- Purpose: passes the thrust of an air cylinder's rod to a moving plate, yet lets the rod find its own line.
- Datum: the front wall of a T-slot in the plate; distances run rearward along the rod's axis.
- T-slot: 7.0 mm wide and 3.0 mm long, open at one side of the plate, where the cup goes in. Its front wall has a 5.0 mm hole on the axis; its rear lips leave a 4.5 mm gap.
- Rod: 3.96 mm in diameter, tapered over its first 1 mm. Its end face stands 1.4 mm behind the datum and has an M2.5 thread for a screw with a 4.5 mm head.
- Loads: 63 N forward, 53 N back, reversing each stroke.
- Float wanted: at least 0.2 mm each way across, and as little as possible along.
- Air is dry and filtered; no service is planned.
- 2,000 a year.

The part must be tight on the rod and loose in the slot. It is a small round cup turned from 303 stainless bar, with all its fits made in one chucking.

An outside diameter of 6.5 mm gives 0.25 mm of float each way in the 7.0 mm slot. A length of 2.95 mm leaves 0.05 mm of end play, so the slide hardly knocks at reversal. The rod sits about 1.5 mm deep in a 4.0 mm socket, so about 0.5 mm of its full diameter centres it. That fit is 0.02 mm loose each way, so the cup can be clamped that far off the rod's axis; this leaves 0.23 mm of float on the tighter side. A 4.1 mm socket would be 0.07 mm loose and could leave only 0.18 mm, 0.02 mm short of the need. The screw passes a 2.7 mm hole and clamps the 1.4 mm floor against the rod's end.

Going out, the cup bears on the ring between 6.5 and 5.0 mm: 63 N over 13.5 mm² is 4.7 MPa, low enough for an aluminium plate to slide on.

CAD program (FreeCAD, mm):

```python
"""Coupling cup. It is screwed to the rod alone, and floats in the plate's T-slot; the screw's head, loose in its hole, keeps it from sliding out."""

import FreeCAD as App
import Part
from FreeCAD import Vector

SCREW_HOLE = 2.7
CUP_D, CUP_SOCKET, CUP_FLOOR, CUP_SLOT = 6.5, 4, 1.4, 3
END_PLAY = 0.05
CUP_L = CUP_SLOT - END_PLAY


def turned(*outline):
    """A round piece from its half section, as (diameter, z)."""
    points = [Vector(d / 2, 0, z) for d, z in outline]
    section = Part.Face(Part.makePolygon(points + points[:1]))
    return section.revolve(Vector(0, 0, 0), Vector(0, 0, 1), 360)


result = turned((SCREW_HOLE, 0), (CUP_D, 0), (CUP_D, CUP_L), (CUP_SOCKET, CUP_L), (CUP_SOCKET, CUP_FLOOR), (SCREW_HOLE, CUP_FLOOR))
Part.show(result)
```
